- A wafer chuck stands on three balls, two of them adjustable in height. This part carries the third, the fixed point about which the chuck tilts by ±0.53°.
- Datum: underside of the aluminium tilt plate, z = 0.
- Tilt plate: 5 mm thick, with a Ø9 hole and a Ø11.5 counterbore, 1 mm deep, from above.
- Ball: hardened steel, Ø3.5, its centre at z 9.0. It must not come loose.
- Chuck: underside at z 7, with a Ø10 recess over the ball. The hardened seat in that recess has its face at z 9.8.
- Load: about 12 N downward (a 1 kg sample right above, and the ball's share of the chuck), plus the pull of a spring that holds the chuck down.
- Indoors at 20 to 25 °C; 30 needed a year.

The ball's height is the size that matters, and a flat-bottomed socket sets it. The socket's floor lies at z 7.25, so a Ø3.5 ball rests with its centre at 9.0. The socket is 2.1 mm deep: its rim reaches 0.35 mm past the ball's widest line, and the Ø3.48 bore grips the ball there with 0.02 mm of interference.

The tip round it is Ø5.2, which leaves a 0.86 mm wall and 2.4 mm of room all round in the chuck's recess. It ends at z 9.35, 0.45 mm short of the seat, so only the ball touches.

Below, a Ø9.04 shank is pressed into the plate. A Ø11 × 1 flange rests on the counterbore's floor and takes the downward load, so the press fit only has to hold the post in place.

Stainless steel 304 needs no coating on these fits. The shank is turned first; the piece is then held by it for tip and socket.

CAD program (FreeCAD, mm):

```python
"""Tilt post. Its ball is the point about which the chuck tilts."""

import FreeCAD as App
import Part
from FreeCAD import Vector

PRESS = 0.04
DOWEL_GRIP = 0.02  # the socket is so much smaller than the ball pressed into it
EDGE = 0.4
CHUCK_T = 18
CHUCK_TOP = 188
CHUCK_Z = CHUCK_TOP - CHUCK_T
CHUCK_HOLLOW = 8
TILT_T = 5
TILT_GAP = 2
TILT_Z = CHUCK_Z + CHUCK_HOLLOW - TILT_GAP - TILT_T
TILT_BALL_Z = 180
TILT_BALL = 3.5
TILT_TIP, BALL_SOCKET = 5.2, 2.1  # the tip that holds a ball, and its socket's depth
TILT_BUSH_D, TILT_FLANGE, TILT_FLANGE_T = 9, 11, 1
TILT_TIP_Z = TILT_BALL_Z - TILT_BALL / 2 + BALL_SOCKET


def tilt_plug():
    """The post's lower part: a shank that is pressed into the tilt plate, and a flange that takes the load."""
    shank = Part.makeCylinder((TILT_BUSH_D + PRESS) / 2, TILT_T - TILT_FLANGE_T)
    flange = Part.makeCylinder(TILT_FLANGE / 2, TILT_FLANGE_T, Vector(0, 0, TILT_T - TILT_FLANGE_T))
    plug = shank.fuse(flange).removeSplitter()
    return plug.makeChamfer(EDGE, [e for e in plug.Edges if abs(e.CenterOfMass.z) < 0.001])


top = TILT_TIP_Z - TILT_Z
tip = Part.makeCylinder(TILT_TIP / 2, top - TILT_T, Vector(0, 0, TILT_T))
socket = Part.makeCylinder((TILT_BALL - DOWEL_GRIP) / 2, BALL_SOCKET, Vector(0, 0, top - BALL_SOCKET))
post = tilt_plug().fuse(tip).cut(socket).removeSplitter()

result = post
Part.show(result)
```
